Each of the two arms of a bench pipetting robot rides on a rear rail and is driven by a gear motor, whose pinion runs in a fixed rack. This part holds the motor on the arm's carriage. All positions are from the motor's axis, which runs front to rear.
- Carriage: flat rear face, 90 mm wide, from 2 mm below the axis to 13 mm above. Its middle 40 mm is open for the pinion. M4 threads, 10 mm deep, lie 32 mm to each side and 5.5 mm up.
- Motor, behind the part: 25 mm diameter, 90 mm long, 170 g, with a 7 x 2 mm boss and a 4 mm shaft. M3 threads lie 8.5 mm to each side.
- Pinion: its 14 mm hub starts 5 mm in front of the motor's face; its teeth are centred at 16 mm.
- Load: 0.4 Nm at a pitch radius of 13.5 mm, both ways.
- 600 a year.

The motor must bridge a 40 mm opening, and only 5 mm is free between its face and the pinion's hub. A flat plate does this, milled from 6061-T6, 80 x 26 x 4 mm.

The 4 mm thickness leaves 1 mm between plate and hub. The motor's screws lie 8.5 mm from the axis, so their heads reach behind the 7 mm radius of the hub. A raised head would rub there, so the holes are countersunk on the pinion's side.

The teeth push with 0.4 Nm / 13.5 mm = 30 N, 16 mm from the motor's face, which bends the plate with about 480 N mm. At the 8.1 mm shaft hole the section modulus is 17.9 x 4² / 6 = 48 mm³, so the stress is about 10 MPa.

The two 4.5 mm holes give the M4 screws 0.25 mm of play all round, enough to set the mesh before tightening. The lower edge lies 13 mm below the axis, so the motor's whole face is supported.

The part in FreeCAD (millimetres):

```python
"""Motor plate, drawn where it sits in the robot: y points back and z up.

The motor's axis lies at x = 0, z = 442, and the plate's front face at y = 574.
"""

import FreeCAD as App
import Part
from FreeCAD import Vector

RIGHT = Vector(1, 0, 0)
BACK = Vector(0, 1, 0)
SIDES = (-1, 1)
CLEAR = {2: 2.4, 2.5: 2.9, 3: 3.4, 4: 4.5, 5: 5.5}
SUNK_HEAD = {2: 3.8, 2.5: 4.7, 3: 6.72, 4: 8.96}
MOTOR_HOLE = 8.5
X_MODULE = 1.5
TEETH = 18
HUB_D = 8
PLAY = 0.1
RAIL_Z = 410
RUNNER_H = 30
X_RACK_H = 20
X_MESH = X_RACK_H - X_MODULE + X_MODULE * TEETH / 2
SADDLE_Z = RAIL_Z + RUNNER_H
SADDLE_T = 15
SADDLE_END = 574
SADDLE_HOLE = 32
SADDLE_MID = SADDLE_Z + SADDLE_T / 2
MOTOR_PLATE_T = 4


def pair(centre, offset):
    return [centre + offset * s for s in SIDES]


def drill(shape, d, depth, direction, points):
    return shape.cut([Part.makeCylinder(d / 2, depth, p, direction) for p in points])


def sink(shape, m, depth, direction, points):
    shape = drill(shape, CLEAR[m], depth, direction, points)
    r = SUNK_HEAD[m] / 2
    # a 90 degree cone is as deep as its radius
    return shape.cut([Part.makeCone(r, 0, r, p, direction) for p in points])


def motor_seat(shape, centre, direction, across, t, hole=HUB_D + PLAY):
    """Holes for a gear motor that stands on the far face."""
    shape = drill(shape, hole, t, direction, [centre])
    return sink(shape, 3, t, direction, pair(centre, across * MOTOR_HOLE))


p = Part.makeBox(80, MOTOR_PLATE_T, SADDLE_T + 11, Vector(-40, SADDLE_END, SADDLE_Z - 11))
p = p.makeFillet(3, [e for e in p.Edges if abs(e.Length - MOTOR_PLATE_T) < 1e-6])
p = motor_seat(p, Vector(0, SADDLE_END, RAIL_Z + X_MESH), BACK, RIGHT, MOTOR_PLATE_T)
p = drill(p, CLEAR[4], MOTOR_PLATE_T, BACK, pair(Vector(0, SADDLE_END, SADDLE_MID), RIGHT * SADDLE_HOLE))

result = p
Part.show(result)
```
